- A coloured ring that finishes the long opening in a robotic mower's top cover and hides the cover's raw edge.
- Datum: ground under the drive axle's middle; x forward, y left; mm.
- It is bonded on a ledge in the cover, 2.1 below the cover's curved top and about 5 wide under the ring. The opening passes through (92.6, 0), (−70, ±66.6) and (−240.6, 0).
- Inside it stand a fixed panel and a stop button. They reach x 51.3 in front, x −223 behind and y ±46 at the widest. Lower down, stop ribs on the panel reach further out, under the ring; their tops lie about 10 below the cover's top at the ring's inner edge.
- Cover and ring move together against these: 8 backward, 3 forward, 3 to each side, 2 down. They must never touch.
- No load but handling. Sun and rain.
- 100,000 a year.

The movement sets the inner edge. In front it lies at x 61: after 8 mm backward it is at 53, 1.7 mm short of the panel. At the widest it lies at y ±51 and behind at x −228, which leave 2 mm after 3 mm of travel. The lip's foot stands 0.4 mm further in, so about 1.3 mm is left there in front and 1.6 mm elsewhere. That is close, but a wider gap would show more of what lies beneath.

The ring needs that much. It has about 0.6 mm of play in the cover's opening and nothing centres it: bonded that far back, it has about 0.7 mm left in front at the end of the travel. With the inner edge 1 mm further in, its lip would run into the panel by 0.3 mm.

The section is an angle. A face 2.2 to 2.7 mm thick lies on the ledge. It stands 0.2 mm above the cover at its outer edge and 0.7 mm at its inner one. A lip turns down to 6 mm below the cover's top, hides the ledge's edge and stiffens the ring. When the cover sinks by 2 mm, the lip clears the panel's ribs by about 1.2 mm, and by about 0.8 mm if the cover is also pushed 8 mm back. A lip 1 mm deeper would touch them there. The face is 31 mm broad in front and 12 behind.

I mould it in coloured ASA, which keeps its colour in the sun without paint. The lip stands nearly along the mould's pull, so no slides are needed.

The part in CadQuery (millimetres):

```python
"""Trim ring. The turquoise ring that lines the cover's opening."""

import math
import cadquery as cq

RING_OUTSIDE = ((92, 0), (85, 28), (59, 53), (9, 63), (-70, 66), (-140, 64), (-195, 56), (-226, 37), (-240, 0))
RING_INSIDE = ((60, 0), (54, 21), (34, 38), (0, 46), (-70, 50), (-140, 49), (-190, 43), (-216, 28), (-227, 0))
SPINE = ((-290, 213), (-230, 216), (-150, 216), (-60, 211), (30, 200), (100, 181), (160, 151))
CROWN = ((-290, 12), (-180, 18), (-70, 22), (60, 24), (160, 7))  # the back's fall at y = 100
HUMP_X, HUMP_Y, HUMP_Z, HUMP_R, HUMP_FALL, HUMP_BLEND = -6, 145, 217, 112, 31, 20  # HUMP_FALL: 70 inboard
FOCUS_X, FOCUS_RUN, SPOKES = -85, 110, 72  # all outlines are read along the same fan of spokes
RING_WALL = 2
RING_DEPTH = 6  # a lip 1 deeper would touch the panel's ribs
RING_ROOM = 1  # the inner edge lies this far outside RING_INSIDE, as nothing centres the ring in its 0.6 of play


def polar(radius, angle):
    return radius * math.cos(math.radians(angle)), radius * math.sin(math.radians(angle))


def curve(rows, level=False):
    """A smooth cubic through rows (t, value); level: flat at both ends."""
    ts, values = zip(*rows)
    steps = [b - a for a, b in zip(ts, ts[1:])]
    rates = [(b - a) / h for a, b, h in zip(values, values[1:], steps)]
    slopes = [0.0] * len(ts)
    for _ in range(40):
        for i in range(1, len(steps)):
            slopes[i] = (steps[i] * (3 * rates[i - 1] - slopes[i - 1]) + steps[i - 1] * (3 * rates[i] - slopes[i + 1])) / (2 * (steps[i - 1] + steps[i]))
        if not level:
            slopes[0], slopes[-1] = (3 * rates[0] - slopes[1]) / 2, (3 * rates[-1] - slopes[-2]) / 2

    def at(t):
        i = min(max(sum(start <= t for start in ts) - 1, 0), len(steps) - 1)
        u = (t - ts[i]) / steps[i]
        return (1 - u) ** 2 * ((1 + 2 * u) * values[i] + u * steps[i] * slopes[i]) + u * u * ((3 - 2 * u) * values[i + 1] + (u - 1) * steps[i] * slopes[i + 1])

    return at


def solve(function, low, high):
    """Where a rising function passes zero."""
    for _ in range(40):
        middle = (low + high) / 2
        low, high = (low, middle) if function(middle) > 0 else (middle, high)
    return low


FAN = [180 * k / SPOKES for k in range(SPOKES + 1)]


def on_spoke(angle, reach, z=0):
    x, y = polar(reach, angle)
    return cq.Vector(FOCUS_X + polar(FOCUS_RUN, angle)[0] + x, y, z)


def outline(rows):
    """How far an outline lies out along each spoke."""
    angles = [solve(lambda a: a - math.degrees(math.atan2(y, x - on_spoke(a, 0).x)), 0, 180) for x, y in rows]
    return curve([(a, (cq.Vector(x, y, 0) - on_spoke(a, 0)).Length) for a, (x, y) in zip(angles, rows)], level=True)


ring_outside, ring_inside = map(outline, (RING_OUTSIDE, RING_INSIDE))
spine = curve(SPINE)
crown = curve(CROWN)


def top(x, y):
    """Height of the top cover: a crowned back that blends into a hump over each wheel."""
    back = spine(x) - crown(x) * (y / 100) ** 2
    hump = HUMP_Z - (x - HUMP_X) ** 2 / (2 * HUMP_R) - HUMP_FALL * ((HUMP_Y - abs(y)) / 70) ** 2
    return (back + hump + math.hypot(back - hump, HUMP_BLEND)) / 2


def under_top(angle, reach, depth=0):
    """A profile point (reach, z) that lies depth under the cover's top."""
    point = on_spoke(angle, reach)
    return reach, top(point.x, point.y) - depth


def hoop(points):
    """The two edges of a closed line through the left half's points and their mirror images."""
    twins = [cq.Vector(p.x, -p.y, p.z) for p in points]
    return [
        cq.Edge.makeSpline(
            run,
            tangents=[cq.Vector(0, run[1].y, 0), cq.Vector(0, -run[-2].y, 0)],
            parameters=list(range(len(run))),
            scale=False,
        )
        for run in (points, twins[::-1])
    ]


def skinned(profile):
    """A solid from profile(angle): a chain of bands, each a list of (reach, z) that is lofted smooth. The chain closes on itself."""
    profiles = [profile(angle) for angle in FAN]
    bands = [[hoop([on_spoke(angle, *p[b][k]) for angle, p in zip(FAN, profiles)]) for k in range(len(band))] for b, band in enumerate(profiles[0])]
    faces = []
    for band in bands:
        for edges in zip(*band):
            faces += cq.Solid.makeLoft([cq.Wire.assembleEdges([edge]) for edge in edges]).Faces()
    return cq.Solid.makeSolid(cq.Shell.makeShell(faces))


def between(a, b, share):
    return tuple(p + (q - p) * share for p, q in zip(a, b))


def bend(start, corner, end, count=4):
    """A band that rounds the corner."""
    return [between(between(start, corner, k / count), between(corner, end, k / count), k / count) for k in range(count + 1)]


def chained(*bands):
    """The bands, with straight ones put in where they don't meet."""
    chain = []
    for band in bands:
        if chain and math.dist(chain[-1][-1], band[0]) > 1e-6:
            chain.append([chain[-1][-1], band[0]])
        chain.append(band)
    return [band for band in chain if len(band) > 1]


def ring_profile(angle):
    outer, inner = ring_outside(angle), ring_inside(angle) + RING_ROOM
    at = lambda reach, depth: under_top(angle, reach, depth)
    face = [at(outer + (inner + 2 - outer) * k / 3, -0.2 - 0.5 * k / 3) for k in range(4)]
    under = [at(inner + 2.1 + (outer - inner - 2.1) * k / 3, RING_WALL) for k in range(4)]
    return chained(face, bend(face[-1], at(inner, -0.7), at(inner - 0.1, 1.5)), [at(inner - 0.4, RING_DEPTH), at(inner + 1.7, RING_DEPTH)], under, face[:1])


ring = skinned(ring_profile)

result = cq.Workplane(obj=ring)
```
